The robot's upper housing needs its front wall. An inner frame carries the payload, so the wall only closes, holds things and stiffens the deck's edge. Datum: deck top, on the centreline, at the wall's outer face.

- Side walls: outer faces 574.7 apart; they are steel, and their ends stop 11 behind your face.
- Lid: its rim hangs outside, down to 313.7 up.
- Two screwed panels, 554 × 112, centred 84.7 and 223.7 up; M3 screws at 54, 162 and 270 either side, 49 above and below each centre. The lower one carries fans 80 high, out to 250 either side.
- Light rail, 292.7 up: M3 screws at 271 either side, a 12.5 lead hole at 205 to the right, seen from outside.
- Deck: M4 screws from below, 168 either side, 10.5 behind the face.

Indoors, black like the rest. 100 a year.

With no payload to carry, thin sheet will do: 1.52 mm DC01, which folds cleanly, takes a weld ground flush and then powder coat. It is laser cut and folded.

Each side edge turns back 11 mm to meet the side wall, so the weld lies on a flat side and the visible corner is a smooth bend. The top ends at 331.7 mm, 18 mm up inside the lid's rim, to keep dust and drips out.

Each panel covers a window of 524 × 83 mm. That passes the 80 mm fans with 1.5 mm to spare above and below, and leaves a land about 14.5 mm wide for the pressed-in nuts. Between the two windows 56 mm of wall remains as a crossbar.

Two feet, 40 mm wide, fold inwards at 168 mm either side and carry nuts for the deck screws. They tie the deck's free edge to the wall, which is stiff in its own plane. Small notches beside each foot keep its bend from tearing the sheet.

The part in build123d (millimetres):

```python
"""Front wall, drawn where it stands on the robot: the origin is on the floor under the robot's middle, and the front faces -x.
The brief's datum, on the deck's top at the wall's outer face, is at x = -357.34, y = 0, z = 330.28."""

from math import radians, tan
from build123d import *

T12 = 2.66
T13 = 2.28
T16 = 1.52
SIDES = (-1, 1)
CLEAR = {3: 3.4, 4: 4.5, 5: 5.5, 6: 6.6, 8: 9}
CLINCH = {3: (4.2, 6.3, 1.5), 4: (5.4, 7.9, 2), 5: (6.4, 8.7, 2), 6: (8.7, 11, 4)}  # hole, body, height
DECK_Z = 328
DECK_TOP = DECK_Z + T13
LID_L = 722
LID_W = 582
LID_T, LID_GAP = T12, 1
WALL_X, WALL_Y, WALL_TOP = LID_L / 2 - LID_T - LID_GAP, LID_W / 2 - LID_T - LID_GAP, 662
WALL_RETURN, WALL_FOOT, END_FOOT_Y = 11, 17, 168
PANEL_W, PANEL_H, PANEL_EDGE, LOWER_Z, UPPER_Z = 554, 112, 7, 415, 554
WINDOW_W, WINDOW_LAP = 524, 14.5
REAR_PANEL_H = 204
REAR_Z = 448
CONTROL_Z = 578
BUTTON_HOLE = 22.3
SOCKET_HOLE = 24
BUTTON_KEY = (3.2, 24.1)  # the key notch in the hole for a 22 mm operator: its width, and the size over hole and notch
LIGHT_Z = 623
LIGHT_WALL = 1.5
LIGHT_TAIL = 205


def seat(point, out, across=None):
    """A place whose z axis points along out."""
    return Plane(point, x_dir=across, z_dir=out).location


def grid(xs, ys, z=0):
    """Places at plus and minus each x and y."""
    both = lambda values: sorted({s * v for v in values for s in SIDES})
    return [Pos(x, y, z) for x in both(xs) for y in both(ys)]


def each(frames, places):
    return [frame * place for frame in frames for place in places]


def behind(places, depth):
    """The same axes on the far side of the work."""
    return [place * Pos(0, 0, -depth) * FLIP for place in places]


def on_end(side, z, stand=0):
    """On an end wall, seen from outside: x to the right, y up."""
    return seat((side * (WALL_X + stand), 0, z), (side, 0, 0), (0, side, 0))


FLIP, HERE = Rot(180, 0, 0), Location()
WALL_SCREWS = behind(grid([80, 285], [WALL_Y - 10.5], DECK_Z) + grid([WALL_X - 10.5], [END_FOOT_Y], DECK_Z), 0)
LOWER_PANEL, UPPER_PANEL, REAR_PANEL = on_end(-1, LOWER_Z, T16), on_end(-1, UPPER_Z, T16), on_end(1, REAR_Z, T16)
PANEL_HOLES = {height: grid([k * (PANEL_W / 2 - PANEL_EDGE) / 5 for k in columns], [height / 2 - PANEL_EDGE]) for height, columns in ((PANEL_H, (1, 3, 5)), (REAR_PANEL_H, (3, 5)))}
PANEL_SCREWS = each([LOWER_PANEL, UPPER_PANEL], PANEL_HOLES[PANEL_H]) + each([REAR_PANEL], PANEL_HOLES[REAR_PANEL_H])
SOCKET_SCREWS = [Pos(-9.5, 12, 2), Pos(9.5, -12, 2)]
REAR_STOP, RESET_AT, RELEASE_AT, AUX_AT, CHARGE_AT = (on_end(1, CONTROL_Z) * Pos(y, 0) for y in (0, -65, -115, -165, 165))
END_LIGHTS = [on_end(s, LIGHT_Z) * Rot(0, 0, 90 + 90 * s) for s in SIDES]
END_RAIL_L = LID_W - 8
END_RAIL_SCREWS = grid([END_RAIL_L / 2 - 16], [0], LIGHT_WALL)


def block(x0, x1, y0, y1, z0, z1, mode=Mode.ADD):
    with Locations(((x0 + x1) / 2, (y0 + y1) / 2, (z0 + z1) / 2)):
        Box(abs(x1 - x0), abs(y1 - y0), abs(z1 - z0), mode=mode)


def holes(places, d, depth):
    with Locations(*places):
        Cylinder(d / 2, depth, align=(Align.CENTER, Align.CENTER, Align.MAX), mode=Mode.SUBTRACT)


def pad(length, width, r, z0, z1, mode=Mode.ADD, at=(HERE,)):
    """Rectangles with round corners, or slots, from z0 to z1 of each place."""
    for place in at:
        with BuildSketch(Plane(place).offset(z0), mode=Mode.PRIVATE) as outline:
            if 2 * r >= min(length, width):
                SlotOverall(max(length, width), min(length, width), rotation=90 * (width > length))
            else:
                RectangleRounded(length, width, r)
        extrude(outline.sketch, z1 - z0, mode=mode)


def polygon(plane, points):
    """A face through points (u, v), or (u, v, corner radius)."""
    with BuildSketch(plane, mode=Mode.PRIVATE) as outline:
        Polygon(*[p[:2] for p in points], align=None)
        for p in points:
            if len(p) == 3:
                fillet(outline.vertices().sort_by_distance((*p[:2], 0))[0], p[2])
    return outline.sketch


def prism(plane, points, height, mode=Mode.ADD):
    extrude(polygon(plane, points), height, dir=plane.z_dir, mode=mode)


def setback(t, angle=90):
    """From the outside corner of a bend to where its radius starts."""
    return 2 * t * tan(radians(abs(angle) / 2))


def bend(wall, at, heading, width, t, angle=90, radius=None):
    """A bend on the sheet that lies on the plane wall. Gives the plane of the flange, with x running on from the bend."""
    start, radius = wall.location * Pos(*at) * Rot(0, 0, heading), radius or t
    pivot = Pos(0, 0, t + radius if angle > 0 else -radius)
    hinge = Plane(start * pivot)
    section = polygon(Plane(start * Plane.YZ.location), [(-width / 2, 0), (width / 2, 0), (width / 2, t), (-width / 2, t)])
    revolve(section, Axis(hinge.origin, hinge.y_dir * (-1 if angle > 0 else 1)), abs(angle))
    return Plane(start * pivot * Rot(0, -angle, 0) * pivot.inverse())


def flange(wall, at, heading, width, length, t, angle=90, r=0):
    """A bend and the flat that follows it."""
    leaf, corner = bend(wall, at, heading, width, t, angle), (r,) * (r > 0)
    prism(leaf, [(0, -width / 2), (length, -width / 2, *corner), (length, width / 2, *corner), (0, width / 2)], t)
    return leaf


def keyed_holes(places, depth):
    """Holes for 22 mm operators, with the notch that keeps them from turning."""
    wide, over = BUTTON_KEY
    holes(places, BUTTON_HOLE, depth)
    with Locations(*places):
        block(-wide / 2, wide / 2, 0, over - BUTTON_HOLE / 2, -depth, 0, CUT)


CUT = Mode.SUBTRACT


def light_holes(light, screws):
    holes(each([light], screws), CLINCH[3][0], LIGHT_WALL + T16)
    holes([light * Pos(LIGHT_TAIL, 0)], 14, T16)


def socket_holes(places):
    holes(places, SOCKET_HOLE, T16)
    holes(each(places, SOCKET_SCREWS), CLEAR[3], 2 + T16)


side = -1
panels = [LOWER_PANEL, UPPER_PANEL]
panel_height = PANEL_H

height, half = WALL_TOP - DECK_TOP, WALL_Y - setback(T16)
face = Plane(on_end(side, DECK_TOP + height / 2, -T16))
with BuildPart() as wall:
    block(side * WALL_X, side * (WALL_X - T16), -half, half, DECK_TOP, WALL_TOP)
    for s in SIDES:
        flange(face, (s * half, 0), 90 - 90 * s, height, WALL_RETURN - setback(T16), T16, -90)
        block(0, side * LID_L, s * END_FOOT_Y - 22, s * END_FOOT_Y + 22, DECK_TOP, DECK_TOP + setback(T16), CUT)
        flange(face, (s * END_FOOT_Y * side, setback(T16) - height / 2), -90, 40, WALL_FOOT - setback(T16), T16, -90)  # holds up the deck's corner
    holes(WALL_SCREWS, CLINCH[4][0], T13 + T16)
    pad(WINDOW_W, panel_height - 2 * WINDOW_LAP, 4, -2 * T16, 0, CUT, panels)
    holes(PANEL_SCREWS, CLINCH[3][0], 2 * T16)
    if side > 0:
        keyed_holes([REAR_STOP, RESET_AT, RELEASE_AT], T16)
        socket_holes([AUX_AT, CHARGE_AT])
    light_holes(END_LIGHTS[side > 0], END_RAIL_SCREWS)

result = wall.part
```
